This wall closes the narrow front end of a robot's weatherproof equipment deck and holds a depth camera's bezel. Measured from the wall's centre, the deck's side walls meet it at corners 100 mm to each side, and the roof's underside and the deck's lower edge lie 37 mm above and below. The bezel's pocket, 107 x 31 mm with round ends, passes through the wall; its seal presses on the face outside a 110 x 34 mm ring, and its eight M4 screws sit at 0 and ±58 mm across by ±24.5 mm up, and at ±72.5 mm across on the centre line. It sees rain, dust and light knocks, and 40 are made a year.

The wall needs a flat sealing face and edges that weld to its neighbours, so I cut it from 2 mm 5052 sheet and leave it flat. Aluminium keeps weight down high on the vehicle and welds to side walls of the same alloy.

It is 198.2 x 74 mm. The 0.9 mm left at each end gives the corner weld a gap to fill.

The camera slot is 109 x 33 mm. That gives the pocket 1 mm all round and still stays inside the seal's ring, so the foam bears on metal everywhere. The eight holes are 5.4 mm, for pressed-in M4 nuts, because 2 mm of aluminium would hold fewer than three threads. The upper and lower holes keep 5.3 mm of metal to the slot and 9.8 mm to the sheet's edge.

CAD program (CadQuery, mm):

```python
"""Deck front."""

import cadquery as cq

SHEET = 2
CLINCH_HOLE = {3: 4.2, 4: 5.4, 6: 8.7}  # self-clinching nuts
DECK = [(-478, 100), (-435, 143), (-362, 143), (-268, 247), (432, 247), (475, 204)]
DECK_Z0, DECK_Z1 = 357, 433
DECK_H = DECK_Z1 - SHEET - DECK_Z0
BEZEL_L = 158
CAMERA_L = 101
CAMERA_H = 25
SIDES = (-1, 1)


def pair(pitch):
    return [(s * pitch / 2, 0) for s in SIDES]


BEZEL_SCREWS = [(x, s * 24.5) for x in (-58, 0, 58) for s in SIDES] + pair(BEZEL_L - 13)

front = (
    cq.Workplane("XY")
    .rect(2 * DECK[0][1] - 1.8, DECK_H)
    .extrude(-SHEET)
    .faces(">Z")
    .workplane()
    .slot2D(CAMERA_L + 8, CAMERA_H + 8)
    .cutBlind(-SHEET)
    .pushPoints(BEZEL_SCREWS)
    .hole(CLINCH_HOLE[4])
)

result = front
```
